A hand tiller on a driverless truck folds through 80 degrees, and this is the pin it folds on.

Measured from the tiller's middle plane, the same on both sides: a fixed cheek with a bronze bush, bore 16.04, from 9.5 to 34.5, then an ear of the tiller from 35 to 41, bore 16.0. Keep the space between the fixed cheeks free of anything thicker than the pin; a gas spring ends there.

A push of 300 N at the grips, 850 mm up, levers against a stop only 30 mm from the pin. The gas spring presses the tiller against the same stop: it pushes up with 1,300 N, on a line 20 mm from the pin. Together that is (300 x 850 + 1,300 x 20) / 30 + 1,300 = 10,700 N, so allow 11 kN across the pin. It must go in from one side after the tiller is in place, and come out again for service.

Both ends are in plain view at knee height, where trousers brush past. Dry indoor air, hand contact. We need 300 a year.

Each ear loads the pin 16 mm from the middle of its bush. Half of 11 kN on that lever is 88 Nm, and a 16 mm pin then sees 220 MPa, which C45 carries as delivered. The bushes see 11,000 / (2 x 16 x 25) = 14 MPa.

The shank is turned to 15.96, so it slides through ears and bushes by hand. The head is broad and low, 36 x 6, with a 2.5 mm chamfer, so nothing snags on it.

The other end is tapped M6, 16 deep. A button head screw M6 x 16, set with medium thread locker, holds a 26 x 2 washer against it, rounded edge outward. The pin turns freely, so its head has two flats, 32 across, where a spanner holds it while the screw is turned. Before the pin is drawn, stand the tiller upright and drive out the gas spring's upper pin: till then the spring jams this pin with its 1,300 N, and would throw a folded tiller up. From head to end is 82.8, against 82 over the ears, so the washer has 0.8 mm of play and isn't strained by folding.

A circlip would hold the pin as well, but this end could then catch trousers: the circlip's lugs are bare, and its groove needs a pin that stands up to 4.9 mm out of the ear. Washer and screw stand out up to 0.8 + 2 + 3.3 = 6.1 mm, about as far as the head, but they are round and low like it. The tapped hole reaches the middle of the bush, where it takes only 1% of the pin's strength.

Zinc plating suits a part that is seen and touched.

CAD program (CadQuery, mm):

```python
"""Pivot pin. z = 0 is the face under its head, which lies 41 from the tiller's middle plane; the shank runs down from there."""

import cadquery as cq

TUBE_Y = 70
EAR_T = 6
PIVOT_D = 16
HEAD_FLATS = 32                             # for the spanner that holds the pin while its screw is turned

PIVOT_GRIP = TUBE_Y + 2 * EAR_T + 0.8

d, end = PIVOT_D - 0.04, -PIVOT_GRIP

# (radius, z)
profile = [
    (0, 6), (18 - 2.5, 6), (18, 6 - 2.5), (18, 0),
    (d / 2, 0), (d / 2, end + 0.8), (d / 2 - 0.8, end),
    (3, end), (3, end + 16), (2.5, end + 16), (2.5, end + 19), (0, end + 20.5),  # M6, 16 deep, and its core hole
]

result = (
    cq.Workplane("XZ")
    .polyline(profile)
    .close()
    .revolve(360, (0, 0), (0, 1))
    .intersect(cq.Workplane("XY").box(40, HEAD_FLATS, 200))
)
```
